Pilots screw antennas on and off a racing quadcopter's tail, and crashes tug at them. The SMA jack needs a firm anchor inside the body. Datum: the floor's upper face, on the centre line, mm.

- The space between floor and deck is 10 high; the jack's axis is at mid-height.
- The jack is 17 long from its shoulder, with a 6.35 thread and an 8 mm hexagon. It passes forward to aft through this part, then a lamp board and the tail wall. The nut clamps the lamp board against this part. The jack's thread has a flat, 2.75 from its axis; the lamp board's D-shaped hole fits it and keeps the jack from turning, and the board's tabs stand in slots of floor and deck.
- The tail wall's outer face is 7.3 behind this part's rear face. At least 5.54 of jack must stand outside it.
- M2 x 6 screws come up through the 1.5 floor, 5.3 to each side of the centre line.
- Hand tightening twists the jack with up to 0.5 N m.
- 3,000 a year.

The jack's length sets the thickness: 17 - 7.3 - 5.54 leaves 4.16 mm at most. I take 4 mm, and 5.7 mm of jack stands free.

In so thin a block the M2 threads have 1 mm of wall to each side, too little for plastic but enough for aluminium 6061-T6. It is sawn from flat bar, drilled and tapped; no contour needs milling. It is 10 mm high, so floor and deck both steady it.

A 6.6 mm hole takes the jack. It can be round, as the lamp board holds the jack's flat. The screw threads start 1 mm outside that hole, and the 15 mm width leaves 1.2 mm beyond them. With the screws 10.6 mm apart, 0.5 N m puts about 47 N on one of them, which 4.5 mm of engaged thread bears.

The threads are 5.5 mm deep, and the tap drill runs 1.2 mm further for the tap's point.

CAD program (CadQuery, mm):

```python
"""Socket block."""

import cadquery as cq

BUTTON_H = 1.65  # the craft stands on the heads of its lower M3 screws
BOTTOM_T = 1.5
SPACER_H = 8
ARM_T = 2
Z_BOTTOM = BUTTON_H
Z_FLOOR = Z_BOTTOM + BOTTOM_T
Z_ARM = Z_FLOOR + SPACER_H
Z_DECK = Z_ARM + ARM_T
BAY_H = Z_DECK - Z_FLOOR
SMA_HOLE = 6.6
BLOCK_T = 4
BLOCK_W = 15
BLOCK_SCREW_Y = 5.3
BLOCK_THREAD_L = 5.5
TAP_DRILL, TAP_RUNOUT = 1.6, 1.2


def pair(x, y):
    return [(x, y), (x, -y)]


block = (
    cq.Workplane("XY")
    .box(BLOCK_T, BLOCK_W, BAY_H, centered=(True, True, False))
    .pushPoints(pair(0, BLOCK_SCREW_Y))
    .circle(1)  # M2
    .cutBlind(BLOCK_THREAD_L)
    .pushPoints(pair(0, BLOCK_SCREW_Y))
    .circle(TAP_DRILL / 2)
    .cutBlind(BLOCK_THREAD_L + TAP_RUNOUT)
    .faces(">X")
    .workplane(centerOption="CenterOfBoundBox")
    .hole(SMA_HOLE)
)

result = block
```
